Eight of these, bonded end to end at 14 mm pitch, form the bending length of an air-driven soft finger, so 160 are needed a year. Each bends 22.5° downward about a cross axis at height 12 mm, at 65 kPa, and must also bear 85 kPa at half that angle. The end castings that they join are 43 mm wide and span heights 4 to 31. A woven strip, 26 by 0.5 mm, runs through at height 12 and keeps that level from stretching. Each flank takes a chain of links, 5.5 mm thick, centred 18.5 mm from the middle and spanning heights 6.2 to 28.8, jointed on the bending axis and only 5.8 mm high there, centred on it; their upper arms, 5.8 mm wide, stand 7 mm before and behind it. A 1 mm cord runs along each chain at height 27. Thin covers close the flanks afterwards.

I put the bend in the middle of the casting and the joints in the middles of the air rooms, where no slit root is near. Both ends are then open, so the mould's cores simply pull out.

Silicone of Shore 30A takes the stretch; a softer grade would balloon before 85 kPa. From above, a slit 3.5 mm wide and 12 mm deep frees the two half rooms to swell against each other. Its root is rounded against tearing. Underneath, the bend closes the surface by 8 × 0.393 = 3.1 mm, so the notch is 3.5 mm wide at its mouth.

The rooms are 27 mm wide and 16 mm high, with a 2 mm roof and 1.5 mm end walls, which lean on their neighbours. A channel 19 mm wide joins them, and the posts left beside it tie the rib to the floor. A tapered spigot, 5 mm long, fits the next casting's socket and gives the glue a surface in shear.

The part in build123d (millimetres):

```python
"""Chamber. One bend: the halves of two chambers and the slit between them. Its origin lies under the hinge."""

import math
from functools import cache
from build123d import *

LENGTH = 181.5
BASE_L, BASE_W, BASE_H, BASE_R = 32, 50, 34, 3
BASE_X = LENGTH - BASE_L
SIDES = (-1, 1)
PITCH = 14
BENDS = 8
ROOT_L = 12  # from the first hinge to the base
HINGE_X = [BASE_X - ROOT_L - k * PITCH for k in range(BENDS)]
MIDDLE_X = [x - PITCH / 2 for x in HINGE_X]
HINGE_Z = 12  # the neutral line: the chains' joints and the mesh both lie on it, so the curl changes the length of neither
WIDTH = 46
COVER_T = 1.5
BODY_W = WIDTH - 2 * COVER_T
BOTTOM, TOP = 4, 31
SLIT_W = 3.5
SLIT_DEPTH = 12
SLIT_R = 0.25  # round root, so that no tear starts there
NOTCH_W, NOTCH_ROOF_W, NOTCH_DEPTH = 3.5, 1, 3
WALL, END_WALL = 2, 1.5  # the end walls lean on their neighbours as they swell
LAP_L, LAP_TAPER, LAP_LIP, LAP_Z = 5, 7, 0.7, 8  # the scarf round each room: 0.12 MPa of shear at 85 kPa
LAP_LIP_L = 2.2  # the socket's lips run on almost to the edges of slit and notch, so that no seam crosses the middle of a chamber's top
MESH_W, MESH_T, MESH_SKIN, MESH_BOND = 26, 0.5, 0.75, 0.15  # it lies in a slot that leaves room for the bond, under a skin
MESH_TAIL_L, MESH_TAIL_W, MESH_FORK = 14, 4.5, 9  # two tails anchor it in the connector
ROOM_W, ROOM_FLOOR = 27, HINGE_Z + MESH_T / 2 + MESH_SKIN
CHANNEL_W, CHANNEL_H = 19, 4.25  # joins the chambers; the posts beside it tie each rib to the floor
RIB_R = 1.5  # under the slits and along the air room's sides
POCKET_DEPTH, POCKET_NECK = 6, 6.2  # the chain's pocket in each flank
POCKET_FLOOR_L, POCKET_HUMP_L, POCKET_RIB_Z = 6.4, 2.6, 16.2
FRONT_X, FRONT_LEAN, FRONT_R = 26.5, 8, 4  # top edge of the last chamber's front wall
NOSE_X, NOSE_TOP, NOSE_R = 11.5, 19.5, 9
RIDGE_L, RIDGE_W = 7.5, 47
CHAIN_Y = 18.5
WALL_HOLE, WALL_HOLE_Z = 2.5, 26.7  # in the silicone: clear of the cord at full curl too
LOBE_W = 5.8
BUMP_R = 2.2
PLAY = 0.2
PLATE_T, FLANGE_T = 7, 7
FLANGE_REAR = BASE_L - PLATE_T
FLANGE_X = FLANGE_REAR - FLANGE_T
SCOOP_R = 4.5
BOX_W = 25
BOX_FRONT, BOX_STEP, BOX_WALL, BOX_END = -1, 7, 3, 16.5
AIR_Z, AIR_BORE, SPOUT_D, SPOUT_FRONT, SPOUT_GAP = 18, 8, 14, -2, 1
PORE_D, PORE_OPEN = 2.5, 2  # the outer pores stay open this deep
TOP_PORES = [(x, y) for x in (1.5, 5, 10, 14.5) for y in (-6, 0, 6)]
SIDE_PORE_X, SIDE_PORE_PITCH, SIDE_PORE_RISE = 8, 3.4, 5  # five by three
PORT_DRILL = 8.8
PORT_DEPTH = 13
SCREW_Z = (3, 31.5)
M2_CLEAR = 2.4
SCREW_PLACES = [(side * CHAIN_Y, z) for side in SIDES for z in SCREW_Z]
HOUSING_W, HOUSING_Z, HOUSING_H, EAR_T = 8, 6, 23, 2
CHEEK_Y = CHAIN_Y - HOUSING_W / 2 - PLAY  # the silicone between the two housings
FROM_X = (Align.MIN, Align.CENTER, Align.MIN)
TO_X = (Align.MAX, Align.CENTER, Align.MIN)
LEAN = math.tan(math.radians(FRONT_LEAN))
ROOT_MIDDLE = PITCH / 2 - ROOT_L  # from the front of the base
CHAMBER_X = [BASE_X + ROOT_MIDDLE, *MIDDLE_X]
POCKET_FRONT = MIDDLE_X[-1] - LOBE_W / 2 - BUMP_R - PLAY  # the distal link's bump stops here
SEAM_X = [x + LAP_L / 2 for x in CHAMBER_X]


def side_view(corners):
    """A closed outline in the x-z plane."""
    with BuildSketch(Plane.XZ) as view:
        with BuildLine():
            Polyline([c[:2] for c in corners], close=True)
        make_face()
        for x, z, radius in (c for c in corners if len(c) == 3):
            fillet(view.vertices().sort_by_distance((x, z, 0))[0], radius)
    return view.sketch


def at_each_hinge(half):
    """Half a slit, notch or rib, given from its outer end to the hinge: mirrored, and repeated from the root to the tip."""
    whole = half + [(-x, *rest) for x, *rest in reversed(half) if x]
    return [(hinge + x, *rest) for hinge in HINGE_X for x, *rest in whole]


def flank(slit_depth, rear):
    """The finger's outline: forward along the slits, round the nose, and back along the notches."""
    half_angle = math.atan((SLIT_W / 2 - SLIT_R) / slit_depth)
    apex = TOP - slit_depth + SLIT_R - SLIT_R / math.sin(half_angle)
    slits = at_each_hinge([(SLIT_W / 2, TOP), (0, apex, SLIT_R)])
    nose = [(FRONT_X, TOP), (FRONT_X - (TOP - NOSE_TOP) * LEAN, NOSE_TOP, FRONT_R), (NOSE_X, NOSE_TOP), (NOSE_X, BOTTOM, NOSE_R)]
    notches = at_each_hinge([(NOTCH_W / 2, BOTTOM), (NOTCH_ROOF_W / 2, BOTTOM + NOTCH_DEPTH)])
    return side_view([(rear, TOP), *slits, *nose, *reversed(notches), (rear, BOTTOM)])


def slit_side(z):
    """From a hinge to the side of its slit."""
    return SLIT_W / 2 - (TOP - z) * (SLIT_W / 2 - SLIT_R) / SLIT_DEPTH


def front_wall(z):
    """The inside of the last chamber's front wall."""
    return FRONT_X + WALL - (TOP - z) * LEAN


def room(rear, front):
    """One chamber's air room between two walls, each given upward. Its side edges are rounded against tearing"""
    outline = side_view(rear + front[::-1])
    with BuildPart() as part:
        extrude(outline, ROOM_W / 2, both=True)
        fillet(part.faces().filter_by(Plane.XZ).edges(), RIB_R)
    return part.part


def air_space():
    """Nine rooms and the channel through them"""
    root, ceiling = TOP - SLIT_DEPTH + SLIT_R, TOP - WALL
    wall = [(slit_side(root) + END_WALL, ROOM_FLOOR), (slit_side(root) + END_WALL, root), (slit_side(ceiling) + END_WALL, ceiling)]
    rears = [[(BASE_X + SPOUT_FRONT, z) for z in (ROOM_FLOOR, ceiling)], *[[(hinge - x, z) for x, z in wall] for hinge in HINGE_X]]
    fronts = [*[[(hinge + x, z) for x, z in wall] for hinge in HINGE_X], [(front_wall(z), z) for z in (ROOM_FLOOR, ceiling)]]
    rooms = [room(rear, front) for rear, front in zip(rears, fronts)]
    with BuildPart() as part:
        add(rooms)
        with BuildSketch(Plane.YZ.offset(MIDDLE_X[-1])):
            with Locations((0, ROOM_FLOOR + CHANNEL_H / 2)):
                SlotOverall(CHANNEL_W, CHANNEL_H)
        extrude(amount=CHAMBER_X[0] - MIDDLE_X[-1])
    return part.part


def chain_pocket():
    """Side view of the pocket: forward under the ribs, and back over the humps above the notches"""
    floor, ceiling, hump = BOTTOM + WALL, TOP - WALL, HINGE_Z - POCKET_NECK / 2
    ribs = at_each_hinge([(slit_side(ceiling) + WALL, ceiling), (slit_side(POCKET_RIB_Z) + WALL, POCKET_RIB_Z, RIB_R)])
    front = [(front_wall(ceiling), ceiling), (POCKET_FRONT, TOP - (front_wall(TOP) - POCKET_FRONT) / LEAN), (POCKET_FRONT, floor)]
    humps = at_each_hinge([((PITCH - POCKET_FLOOR_L) / 2, floor), (POCKET_HUMP_L / 2, hump, RIB_R)])
    return side_view([(BASE_X, ceiling), *ribs, *front, *reversed(humps), (BASE_X, floor)])


@cache
def body():
    """The whole silicone body. Its root is cast through and round the connector's porous box and the mesh's tails."""
    outside, pocket, air, mesh, connector = flank(SLIT_DEPTH, BASE_X), chain_pocket(), air_space(), make_mesh(), make_connector()
    with BuildPart() as part:
        extrude(outside, BODY_W / 2, both=True)
        for side in SIDES:
            extrude(pocket.moved(Pos(0, side * BODY_W / 2)), POCKET_DEPTH, both=True, mode=Mode.SUBTRACT)
        with BuildSketch(Plane.YZ):
            with Locations([(side * CHAIN_Y, WALL_HOLE_Z) for side in SIDES]):
                Circle(WALL_HOLE / 2)
        extrude(amount=BASE_X, mode=Mode.SUBTRACT)
        with Locations((BASE_X, 0, 0)):
            Box(RIDGE_L, RIDGE_W, BASE_H, align=FROM_X)
            with Locations([(0, side * (CHEEK_Y + HOUSING_W), HOUSING_Z - PLAY) for side in SIDES]):
                Box(RIDGE_L, 2 * HOUSING_W, HOUSING_H + 2 * PLAY, align=FROM_X, mode=Mode.SUBTRACT)
            with Locations((0, 0, BOTTOM)):
                Box(FLANGE_X, 2 * CHEEK_Y, TOP - BOTTOM, align=FROM_X)
            add(connector, mode=Mode.SUBTRACT)
            with Locations([(x, y, z) for x, y in TOP_PORES if x > RIDGE_L for z in (BOTTOM, TOP)]):
                Cylinder(PORE_D / 2 + PLAY, 2 * PORE_OPEN, mode=Mode.SUBTRACT)
        with BuildSketch(Plane.YZ.offset(BASE_X + SPOUT_FRONT)):
            with Locations((0, AIR_Z)):
                Circle((AIR_BORE + SPOUT_D) / 4)
        extrude(amount=FLANGE_REAR, mode=Mode.SUBTRACT)
        add(air, mode=Mode.SUBTRACT)
        with Locations((0, 0, HINGE_Z)):
            add(mesh, mode=Mode.SUBTRACT)
        with BuildSketch(Plane.YZ):
            with Locations((0, HINGE_Z + MESH_BOND / 2)):
                Rectangle(MESH_W + 2 * MESH_BOND, MESH_T + MESH_BOND)
        extrude(amount=SEAM_X[0] - LAP_L, mode=Mode.SUBTRACT)
    return part.part


def behind(seam):
    """All that lies behind a seam: up to its shoulder, and on into the tapered spigot round the air room."""
    with BuildPart() as part:
        with Locations((seam + LAP_LIP_L, 0, 0)):
            Box(LENGTH, BASE_W, BASE_H, align=FROM_X)
        with Locations((seam, 0, BOTTOM + LAP_LIP)):
            Box(LAP_LIP_L, BASE_W, TOP - BOTTOM - 2 * LAP_LIP, align=FROM_X)
        with BuildSketch(Plane.YZ.offset(seam).reverse()):
            with Locations((0, -(LAP_Z + TOP - LAP_LIP) / 2)):
                RectangleRounded(ROOM_W + 2 * (WALL - LAP_LIP), TOP - LAP_LIP - LAP_Z, RIB_R + WALL - LAP_LIP)
        extrude(amount=LAP_L, taper=LAP_TAPER)
    return part.part


def make_mesh():
    """Keeps the floor from stretching, so that the swelling chambers curl the finger. It runs from the connector out to the nose"""
    front, fork = NOSE_X + MESH_T, SEAM_X[0]
    with BuildPart() as part:
        with BuildSketch():
            with Locations((front, 0)):
                Rectangle(fork - front, MESH_W, align=(Align.MIN, Align.CENTER))
            with Locations([(fork, side * (MESH_FORK + MESH_TAIL_W) / 2) for side in SIDES]):
                Rectangle(MESH_TAIL_L, MESH_TAIL_W, align=(Align.MIN, Align.CENTER))
        extrude(amount=MESH_T / 2, both=True)
    return part.part


def make_connector():
    """Silicone locks in the pores of its box and cures on to the primed spout: this is the air seal."""
    with BuildPart() as part:
        with BuildSketch(Plane.YZ.offset(FLANGE_X)):
            RectangleRounded(BASE_W, BASE_H, BASE_R, align=(Align.CENTER, Align.MIN))
            with Locations([(side * CHAIN_Y, HOUSING_Z + HOUSING_H / 2) for side in SIDES]):
                Rectangle(HOUSING_W + 2 * PLAY, HOUSING_H + 2 * PLAY, mode=Mode.SUBTRACT)
            with Locations(SCREW_PLACES):
                Circle(M2_CLEAR / 2, mode=Mode.SUBTRACT)
        extrude(amount=FLANGE_T)
        with Locations([(FLANGE_REAR, side * CHAIN_Y, 0) for side in SIDES]):
            Box(EAR_T, HOUSING_W + 2 * PLAY, BASE_H, align=TO_X, mode=Mode.SUBTRACT)  # seats of the housings' ears
        for side in SIDES:  # scoops that bare the housings' windows
            with BuildSketch(Plane.XZ.offset(side * BASE_W / 2)):
                with Locations((FLANGE_X, HOUSING_Z + HOUSING_H / 2)):
                    RectangleRounded(2 * (FLANGE_T - EAR_T), HOUSING_H + 2 * PLAY, SCOOP_R)
            extrude(amount=BASE_W / 2 - CHAIN_Y, both=True, mode=Mode.SUBTRACT)
        with Locations((BOX_STEP, 0, BOTTOM)):
            Box(FLANGE_X - BOX_STEP, BOX_W, TOP - BOTTOM, align=FROM_X)
        with Locations((BOX_FRONT, 0, BOTTOM + WALL)):
            Box(BOX_STEP - BOX_FRONT, BOX_W, TOP - BOTTOM - 2 * WALL, align=FROM_X)
        with BuildSketch(Plane.YZ.offset(BOX_FRONT)):
            with Locations((0, AIR_Z)):
                Rectangle(BOX_W - 2 * BOX_WALL, SPOUT_D + 2 * SPOUT_GAP)
        extrude(amount=BOX_END - BOX_FRONT, mode=Mode.SUBTRACT)
        with BuildSketch():
            with Locations(TOP_PORES):
                Circle(PORE_D / 2)
        extrude(amount=BASE_H, mode=Mode.SUBTRACT)
        with BuildSketch(Plane.XZ):
            with Locations((SIDE_PORE_X, AIR_Z)):
                with GridLocations(SIDE_PORE_PITCH, SIDE_PORE_RISE, 5, 3):
                    Circle(PORE_D / 2)
        extrude(amount=BOX_W / 2, both=True, mode=Mode.SUBTRACT)
        with BuildSketch(Plane.YZ.offset(SPOUT_FRONT)):
            with Locations((0, AIR_Z)):
                Circle(SPOUT_D / 2)
        extrude(amount=BOX_END - SPOUT_FRONT)
        with Locations(Plane.YZ.offset(FLANGE_REAR)):
            with Locations((0, AIR_Z)):
                CounterBoreHole(AIR_BORE / 2, PORT_DRILL / 2, PORT_DEPTH)  # drilled to the core size and tapped Rp1/8
    return part.part


origin = HINGE_X[1]
rear_seam = SEAM_X[1]
front_seam = SEAM_X[2]

whole, rear, front = body(), *[seam and behind(seam - origin) for seam in (rear_seam, front_seam)]
with BuildPart() as part:
    with Locations((-origin, 0, 0)):
        add(whole)
    if front:
        add(front, mode=Mode.INTERSECT)
    if rear:
        add(rear, mode=Mode.SUBTRACT)

result = part.part
```
